A fabric bellows keeps dirt and fingers out of a robot's lift, and its lower end needs a fixed ring to be glued to. Everything is centred on the lift's vertical axis. The bellows' lower cuff covers radii from 306.6 to 314.5 mm. A removable cover has a collar of 321 mm inside radius; a self-adhesive sponge seal, 6 mm high and 9 mm deep when free, must be squeezed between it and the ring to about 6.5 mm.

The ring rests on two chassis walls to left and right, centred at x ±298 mm, each with M4 threads 25 mm ahead of and behind the axis. A third support, an M6 pillar, stands at 297 mm radius, 72° round from the right towards the front. The welded chassis may put these points half a millimetre out. Water will run along the seal. Make it for 500 robots a year.

The sponge decides the section. It is stuck to the outer edge, so that edge must be at least 6 mm high, and 6.35 mm plate gives it a full seat. The outer radius of 314.5 mm leaves 6.5 mm to the collar, which squeezes the 9 mm sponge by 28%.

I laser cut the ring from S355 plate in one piece and powder coat it, because the water would rust bare steel. A rolled bar would need a welded seam dressed smooth just where the sponge has to seal.

The ring is only 8 mm wide, enough for the bellows' cuff but too narrow for screws. Lugs therefore reach inward at the three supports, to 289 mm radius over the walls and 288 mm at the pillar. The outer edge stays a plain circle for the seal.

The holes are 5 mm for M4 and 7.1 mm for M6, half a millimetre over normal clearance, so the ring can be centred on the lift although the chassis is welded.

The model, in build123d:

```python
"""Bellows hoop."""

import math
from build123d import *

SIDES = (1, -1)


def polar(radius, angle):
    return radius * math.cos(math.radians(angle)), radius * math.sin(math.radians(angle))


def corners_of(dx, dy, at=(0, 0)):
    return [(at[0] + s * dx / 2, at[1] + t * dy / 2) for s in SIDES for t in SIDES]


SKIN_T = 1.52
BAR_T = 6.35
PLATE_T = 7.94
CLEAR = {3: 3.4, 4: 4.5, 5: 5.5, 6: 6.6, 8: 9, 10: 11}
RIB_X = 302  # outer face of the side ribs
GUARD_R = 305
BELLOWS_R = 314.5
HOOP_SCREW_Y = 25
HOOP_POST_R = 297
HOOP_POST_ANGLE = 72
HOOP_SCREWS, HOOP_POST_AT = corners_of(2 * RIB_X - PLATE_T, 2 * HOOP_SCREW_Y), polar(HOOP_POST_R, HOOP_POST_ANGLE)


def holes(points, d, plane=Plane.XY, reach=400):
    """Through holes square to a plane."""
    with Locations(plane), Locations(*points):
        Cylinder(d / 2, reach, mode=Mode.SUBTRACT)


with BuildPart() as hoop:
    with BuildSketch():
        Circle(BELLOWS_R)
        Circle(GUARD_R + SKIN_T, mode=Mode.SUBTRACT)
        with PolarLocations(RIB_X + 10, 2):
            RectangleRounded(46, 2 * HOOP_SCREW_Y + 18, 5)
        with PolarLocations(HOOP_POST_R + 11, 1, HOOP_POST_ANGLE):
            RectangleRounded(40, 20, 5)
        Circle(BELLOWS_R, mode=Mode.INTERSECT)
    extrude(amount=BAR_T)
    holes(HOOP_SCREWS, CLEAR[4] + 0.5)
    holes([HOOP_POST_AT], CLEAR[6] + 0.5)

result = hoop.part
```
